Two of these hold an air manifold beside the main beam of a sheet lifter. With y = 0 at the beam's centreline, the beam is an 80 mm square tube, and the manifold is a 30 mm square tube centred at y = -120; their undersides are level. Bought square U-bolts embrace the tubes from above: M8 with legs at y = ±45, and M6 with legs at y = -101 and -139. Manifold and valves put about 30 N on each bracket, but somebody may lean on them with 300 N. Sliding crossarms are also pushed against the bracket by hand. The workshop is dusty and oily, and 400 are needed a year.

Because both tubes have their undersides level, a straight flat bar under them is enough, with no bend or spacer. It is laser-cut from S235, 30 mm wide and 10 mm thick, and runs from y = -154 to y = 58, which leaves 13 to 15 mm beyond the centres of the outer holes.

The thickness comes from the person leaning on the manifold. The weakest section is at the M8 hole at y = -45, where 21 mm of width remains. (300 + 30) N x 75 mm / 350 mm³ gives 71 MPa, well under the 235 MPa yield. At 5 mm the stress would be four times as high and the bar would bend.

The holes are 9 mm for M8 and 6.6 mm for M6. They are drilled in a jig after cutting. The 10 mm edge also gives the crossarms a solid face to stop against. Corners are rounded to 6 mm, the edges are deburred and the bar is powder-coated.

The part in FreeCAD (millimetres):

```python
"""Manifold bracket."""

import FreeCAD as App
import Part
from FreeCAD import Vector

CLEAR = {4: 4.5, 5: 5.5, 6: 6.6, 8: 9, 10: 11, 12: 13.5}  # ISO 273 clearance holes
BEAM = 80
MANIFOLD = 30
MANIFOLD_Y = -120
STAY_WIDTH = 30
STAY_T = 10
STAY_FRONT = -154
STAY_REAR = 58
STAY_BEAM_Y, STAY_TUBE_Y = BEAM / 2 + 5, MANIFOLD / 2 + 4
STAY_HOLES = [(8, -STAY_BEAM_Y), (8, STAY_BEAM_Y), (6, MANIFOLD_Y - STAY_TUBE_Y), (6, MANIFOLD_Y + STAY_TUBE_Y)]

bracket = Part.makeBox(STAY_WIDTH, STAY_REAR - STAY_FRONT, STAY_T, Vector(-STAY_WIDTH / 2, STAY_FRONT, 0))
corners = [e for e in bracket.Edges if e.BoundBox.ZLength > STAY_T / 2]
bracket = bracket.makeFillet(6, corners)
for d, y in STAY_HOLES:
    bracket = bracket.cut(Part.makeCylinder(CLEAR[d] / 2, STAY_T + 2, Vector(0, y, -1)))

result = bracket
Part.show(result)
```
